A mower's hood of 1.5 mm sheet needs an end piece at each side, through which it is screwed to the body. From the lower front edge of the nose, back and up, the hood's outside rises to (0, 136) and then curves at 1,300 mm radius to (385, 260). Five M6 screws come in from outside at (17, 25), (17, 107), (66, 149), (212, 205) and (361, 239), and no spanner reaches behind them. A clip for the lamp lead hangs on an M5 stud at (141, 180). Engine air must pass freely inside. The hood comes off often and shakes with the engine. We make 1,600 of these a year.

Since no spanner reaches the inside, the cheek must hold its own threads. Five 8.7 mm holes take press-in M6 nuts and a 5 mm hole takes a press-in stud for the clip. The cheek is 3 mm S235, twice the hood's thickness, to hold these fittings through repeated tightening.

It is a laser-cut band, not a full side wall, so the middle stays open to the air. The outer edge follows the inside of the hood, 1.5 mm within its outline, for welding. The band is 27.5 mm wide at the nose, which puts the nose screws 15.5 mm from one edge and 12 mm from the other; along the curve it narrows to 24.7 mm.

It stops 5 mm short of the hood's rear edge and 8 mm above the bottom of the nose. The inner corner at the nose has a 10 mm radius, where the band changes direction most sharply.

The model, in build123d:

```python
"""Hood cheek. y runs to the rear, z up; the lower front edge of the nose is at y = -441, z = 302."""

import math
from build123d import *

CLINCH_HOLE = {5: 6.4, 6: 8.7}
PANEL_T = 1.5
NOSE_Y = -441
NOSE_LOW = 302
NOSE_HIGH = 438
TOP_Z = 562
HOOD_APEX = (-257, 528)
HOOD_R = 1300
HOOD_END = -56
HOOD_SCREWS = [(-424, 327), (-424, 409), (-375, 451), (-229, 507), (-80, 541)]
CHEEK_T = 3
CHEEK_W = 29
HOOD_STUD = (-300, 482)


def polar(centre, radius, angle):
    return centre[0] + radius * math.cos(math.radians(angle)), centre[1] + radius * math.sin(math.radians(angle))


def heading(a, b):
    return math.degrees(math.atan2(b[1] - a[1], b[0] - a[0]))


def beside(points, gap, closed=False):
    """The polyline that runs at that distance to the left of the points."""
    out = []
    for i, p in enumerate(points):
        before = heading(points[i - 1], p) if i or closed else heading(p, points[1])
        after = heading(p, points[(i + 1) % len(points)]) if i < len(points) - 1 or closed else before
        half = ((after - before + 180) % 360 - 180) / 2
        out.append(polar(p, gap / math.cos(math.radians(half)), before + half + 90))
    return out


def outline(corners):
    """A sketch through (u, v) corners; a third number is the corner's radius."""
    area = sum(a[0] * b[1] - a[1] * b[0] for a, b in zip(corners, corners[1:] + corners[:1]))
    with BuildSketch() as sketch:
        Polygon(*[c[:2] for c in (corners if area > 0 else corners[::-1])], align=None)
        for u, v, *radius in corners:
            if radius and radius[0]:
                fillet(sketch.vertices().sort_by_distance((u, v, 0))[0], radius[0])
    return sketch.sketch


HOOD_LINE = [(HOOD_END, TOP_Z), (*HOOD_APEX, HOOD_R - PANEL_T), (NOSE_Y, NOSE_HIGH), (NOSE_Y, NOSE_LOW)]

line = [polar(HOOD_LINE[0], 5, heading(*HOOD_LINE[:2])), HOOD_APEX, HOOD_LINE[2], (NOSE_Y, NOSE_LOW + 8)]
outer, inner = beside(line, PANEL_T), beside(line, CHEEK_W)
with BuildPart() as cheek:
    with BuildSketch(Plane.YZ):
        add(outline([outer[0], (*outer[1], HOOD_R - PANEL_T), (*outer[2], 5), outer[3], (*inner[3], 4), (*inner[2], 10), (*inner[1], 1000), (*inner[0], 4)]))
        with Locations(*HOOD_SCREWS):
            Circle(CLINCH_HOLE[6] / 2, mode=Mode.SUBTRACT)
        with Locations(HOOD_STUD):
            Circle(2.5, mode=Mode.SUBTRACT)  # M5 clinch stud
    extrude(amount=CHEEK_T)

result = cheek.part
```
